This seal keeps dust and splashing water out of a motor's wiring chamber. It lies between a flat lid and the shield that the lid closes. The datum is the chamber's axis.

- Both faces are 88 mm square with the corners cut 9 mm at 45°.
- A raised rim on the shield, 76.4 mm across, stops the lid and leaves a gap of 1.6 mm outside it.
- Four M3 screws on an 88 mm circle, on the diagonals, pull the lid down.
- The shield's face also has four open screw pockets, 7.8 mm across, on the same circle at 30, 150, 210 and 330°.
- The joint reaches about 90 °C and is opened for repairs.
- 1,000 a year.

The gap is fixed at 1.6 mm, so the sheet's thickness sets the squeeze. I take 2 mm nitrile: 0.4 / 2 = 20%, and the rim prevents anyone from crushing it further. Nitrile stands the 90 °C, and a soft grade of 50 Shore A follows the lid between screws.

The outline matches the two faces. The bore is 76.8 mm, which leaves 0.2 mm round the rim, so the rim also centres the gasket. At the middle of each side the rubber is 5.6 mm wide. The 3.4 mm screw holes lie outside the sealing line, with 3.9 mm of rubber between each hole and the bore, so water that creeps down a screw still meets a seal. The narrowest place is beside the shield's screw pockets, where 1.7 mm of rubber seals; that is the spot to test.

A steel-rule die cuts outline, bore and holes in one stroke.

CAD program (FreeCAD, mm):

```python
"""Lid gasket."""

import FreeCAD as App
import Part
from FreeCAD import Vector
from math import cos, radians, sin

FRAME = 88
TIE_CIRCLE = 88
CLEARANCE_HOLE = {3: 3.4, 4: 4.5}
GASKET_T = 2
RIM_D = 76.4
REAR_CUT = 9
GASKET_BORE = RIM_D + 0.4
LID_ANGLES = (45, 135, 225, 315)


def polar(radius, angle):
    return radius * cos(radians(angle)), radius * sin(radians(angle))


def on_circle(diameter, angles):
    return [polar(diameter / 2, a) for a in angles]


LID_HOLES = on_circle(TIE_CIRCLE, LID_ANGLES)


def octagon(cut):
    """Corners of the frame's square with its corners cut at 45 degrees."""
    h = FRAME / 2
    return [(h, cut - h), (h, h - cut), (h - cut, h), (cut - h, h), (-h, h - cut), (-h, cut - h), (cut - h, -h), (h - cut, -h)]


corners = [Vector(x, y, 0) for x, y in octagon(REAR_CUT)]
outline = Part.Face(Part.makePolygon(corners + corners[:1]))
gasket = outline.extrude(Vector(0, 0, GASKET_T))

holes = [Part.makeCylinder(GASKET_BORE / 2, GASKET_T + 2, Vector(0, 0, -1))]
for x, y in LID_HOLES:
    holes.append(Part.makeCylinder(CLEARANCE_HOLE[3] / 2, GASKET_T + 2, Vector(x, y, -1)))

result = gasket.cut(holes)
Part.show(result)
```
